We need one coupling between a stepper motor and the gripper that it turns. Measure from the motor's face. The 5 mm shaft has a flat 2 mm from its axis and ends at 24 mm. A 6802 bearing, 15 x 24 x 5 mm, sits at 22 to 27 mm in the motor's housing and should carry the gripper's weight; its inner ring is 17.9 mm outside. The housing ends at 27 mm. A hex key reaches in from the side at 19.5 mm through a 3.4 mm hole.

The gripper seats at 32 mm. It is held by two M3 screws 24 mm apart, and a 5 mm centring pin enters 6 mm. Torque is up to 0.23 N m, and gripper and load bend the joint with 0.2 N m. It gets taken off often.

Because the joint is opened often, I want threads that last and a bore that runs true. That points to aluminium, turned from bar and then drilled and tapped. In a print, every thread would need an insert.

The boss is 15 mm across and carries the bearing's inner ring. A 17.5 mm land, 1 mm high, stops against that ring only and keeps the flange off the housing. The flange is 30 mm across and 4 mm thick, with six M3 threads on a 24 mm circle; the gripper uses two.

One 5 mm bore runs right through. The motor shaft enters 7 mm from one end and the gripper's pin 6 mm from the other, so both centre on the same hole. A single M3 set screw, 12.5 mm from the flange face, lands on the shaft's flat in line with the key hole.

The part in FreeCAD (millimetres):

```python
"""Hub. z = 0 is the flange face on which the gripper seats, 32 mm from the motor's face; z runs toward the motor."""

import math

import FreeCAD as App
import Part
from FreeCAD import Vector

SHAFT_D = 5
SHAFT_FLAT = 2
HUB_FLANGE_D, HUB_FLANGE_T, HUB_LAND_D, HUB_LAND_T = 30, 4, 17.5, 1
HUB_D, HUB_L, HUB_PCD, HUB_SET_Z, HUB_EDGE = 15, 15, 24, 12.5, 0.3


def seat(d, mouth, floor, lead=0.4):
    """A bore with a lead-in chamfer."""
    bore = Part.makeCylinder(d / 2, mouth - floor, Vector(0, 0, floor))
    taper = Part.makeCone(d / 2, d / 2 + lead, lead, Vector(0, 0, mouth - lead))
    return bore.fuse(taper)


def journal(d, root, end, lead=0.5):
    """A peg with a lead-in chamfer."""
    edge = end - lead
    peg = Part.makeCylinder(d / 2, edge - root, Vector(0, 0, root))
    taper = Part.makeCone(d / 2, d / 2 - lead, lead, Vector(0, 0, edge))
    return peg.fuse(taper)


def flanged_hub(boss_d, bore_d, set_d):
    flange = Part.makeCylinder(HUB_FLANGE_D / 2, HUB_FLANGE_T)
    land = Part.makeCylinder(HUB_LAND_D / 2, HUB_LAND_T, Vector(0, 0, HUB_FLANGE_T))
    boss = journal(boss_d, HUB_FLANGE_T, HUB_L, lead=HUB_EDGE)
    body = flange.multiFuse([land, boss]).removeSplitter()

    body = body.cut(seat(bore_d, HUB_L, 0, lead=HUB_EDGE))
    for i in range(6):
        a = math.radians(60 * i)
        at = Vector(HUB_PCD / 2 * math.cos(a), HUB_PCD / 2 * math.sin(a), 0)
        body = body.cut(Part.makeCylinder(3 / 2, HUB_FLANGE_T, at))
    set_screw = Part.makeCylinder(
        set_d / 2, boss_d + 1, Vector(SHAFT_FLAT - 1, 0, HUB_SET_Z), Vector(1, 0, 0)
    )
    return body.cut(set_screw).removeSplitter()


result = flanged_hub(HUB_D, SHAFT_D, 3)
Part.show(result)
```
